Seal wanted for the joint between an actuator's cylinder and its end cap, two per actuator, 12,000 a year.

Take the cylinder's axis as datum and look at the flat end face. The bore is 63 mm, its mouth widened to 63.8 mm. An air gallery of 3.5 mm diameter opens 29 mm to the left and 19.5 mm below the axis. The cap joins gallery and bore, so both hold the same air, up to 8 bar. Four M6 screws sit 26.5 mm to each side and 29 mm above and below the axis; their holes are open to the outside. The face's plain right-hand edge is only 36 mm from the axis.

The cap is metal, and its groove will be cut to suit your seal. Greased air, 0 to 50 °C. The assembler should have one thing to lay in.

Bore and gallery share their air, so nothing has to seal between them. One closed loop round both does the job, and there is only one piece to lay in.

The loop follows a circle of 33.4 mm radius, between the bore's mouth at 31.9 mm and the edge at 36 mm. At the gallery it swings out in a lobe of 4.2 mm radius. That keeps clear of the 3.5 mm hole and leaves the nearest screw outside the loop. Where lobe and circle meet, a 2.5 mm radius lets the cord lie in its groove without kinking.

The cord is round, 2 mm thick: thin enough for the narrow face by the right-hand edge. In a groove 1.55 mm deep it is squeezed by 22%. A plain O-ring would not keep this shape by itself, so the seal is moulded to it, in NBR for the greased air.

CAD program (CadQuery, mm):

```python
"""Cap seal."""

import math

import cadquery as cq

Z = cq.Vector(0, 0, 1)
GALLERY = (-29, -19.5)
SEAL_R = 33.4
LOBE_R = 4.2
SEAL_CORD = 2
BLEND_R = 2.5


def seal_line():
    """The cap seal runs round the bore, and round the gallery in a lobe."""
    gallery = cq.Vector(*GALLERY)
    out = gallery.normalized()
    angle = math.atan2(GALLERY[1], GALLERY[0])

    # the blend arcs touch both the bore circle and the lobe
    reach = SEAL_R + BLEND_R
    half = math.acos(
        (reach**2 + gallery.Length**2 - (LOBE_R + BLEND_R) ** 2)
        / (2 * reach * gallery.Length)
    )

    def blend(a):
        center = cq.Vector(reach * math.cos(a), reach * math.sin(a))
        to_bore = center.normalized() * -1
        to_lobe = (gallery - center).normalized()
        middle = (to_bore + to_lobe).normalized()
        return [center + d * BLEND_R for d in (to_bore, middle, to_lobe)]

    bore_1, middle_1, lobe_1 = blend(angle + half)
    bore_2, middle_2, lobe_2 = blend(angle - half)
    line = (
        cq.Workplane("XY")
        .moveTo(bore_1.x, bore_1.y)
        .threePointArc(out * -SEAL_R, bore_2)
        .threePointArc(middle_2, lobe_2)
        .threePointArc(gallery + out * LOBE_R, lobe_1)
        .threePointArc(middle_1, bore_1)
        .close()
    )
    return line, bore_1


path, start = seal_line()
result = (
    cq.Workplane(cq.Plane(origin=start, xDir=Z, normal=Z.cross(start)))
    .circle(SEAL_CORD / 2)
    .sweep(path)
)
```
